We need the rear body of a drone's pitch flap. A cedar strip in front of it carries the hinges; the strip's back face is 12.2 mm behind the hinge line, 372 mm long and 4.3 mm thick, with a level top and an underside that rises aft by 3.7 degrees. Strip and body together should give at least 190 cm2. Four hinge leaves, 13 mm wide, lie on top and reach 30 mm behind the hinge line. A control lever 2 mm thick enters from below, 47.5 mm right of centre, and reaches 19 mm behind the hinge line. The flap moves 20 degrees each way at up to 20 m/s. Every gram here needs several in the nose. Yearly number: 20.

Weight at the tail decides this part. Since the cedar strip takes the hinges and carries the twist, the body can be rigid foam. It is sawn from sheet, then tapered and slotted on the router, and painted.

It runs from the strip to 58 mm behind the hinge line. Over the 372 mm span, flap and strip give about 211 cm2.

The top stays flat, so the hinge leaves lie level across the joint between cedar and foam. All the taper is on the underside, which carries on the strip's 3.7 degrees. The body thins from 4.3 mm to 1.3 mm at the trailing edge, still thick enough to handle.

The lever's slot is 2.1 mm wide and stops 1 mm under the top, so the upper surface isn't broken.

CAD program (OpenSCAD, mm):

```openscad
// Elevator.

$fn = 96;

GLUE = 0.1;  // bond line
HINGE_GAP = 1.2;  // on each side of the pin
HORN_T = 2;
HORN_TAB = [5, 19];
TORQUE_SPAR_W = 11;  // the cedar strip in front, which carries the horn's torque along the elevator
ELEVATOR_HORN_X = 47.5;
HORN_SLOT_DEPTH = 4;  // under the elevator
TAIL_T = 5;
TAIL_HALF = 186;
ELEVATOR_Y = -877;
ELEVATOR_END = -935;
ELEVATOR_TAPER = 3.7;  // degrees
ELEVATOR_STATIONS = [HINGE_GAP, HINGE_GAP + TORQUE_SPAR_W, ELEVATOR_Y - ELEVATOR_END];  // nose, spar's back and trailing edge, behind the hinge

// A length of one section, along x.
module strip(start, end) {
    translate([start, 0, 0])
        rotate([90, 0, 90])
            linear_extrude(end - start)
                children();
}

module horn_slot(x, hinge_y) {
    hull()
        for (tab = HORN_TAB)
            translate([x, hinge_y - tab])
                circle(d = HORN_T + GLUE);
}

function under(aft) = [-aft, (aft - HINGE_GAP) * tan(ELEVATOR_TAPER)];

// Between two stations behind the hinge. Its top is flat, and its underside rises to the trailing edge.
module elevator_section(front, back) {
    polygon([under(front), [-front, TAIL_T], [-back, TAIL_T], under(back)]);
}

module elevator_strip(front, back) {
    difference() {
        strip(-TAIL_HALF, TAIL_HALF)
            elevator_section(front, back);
        linear_extrude(HORN_SLOT_DEPTH)
            horn_slot(ELEVATOR_HORN_X, 0);
    }
}

elevator_strip(ELEVATOR_STATIONS[1], ELEVATOR_STATIONS[2]);
```
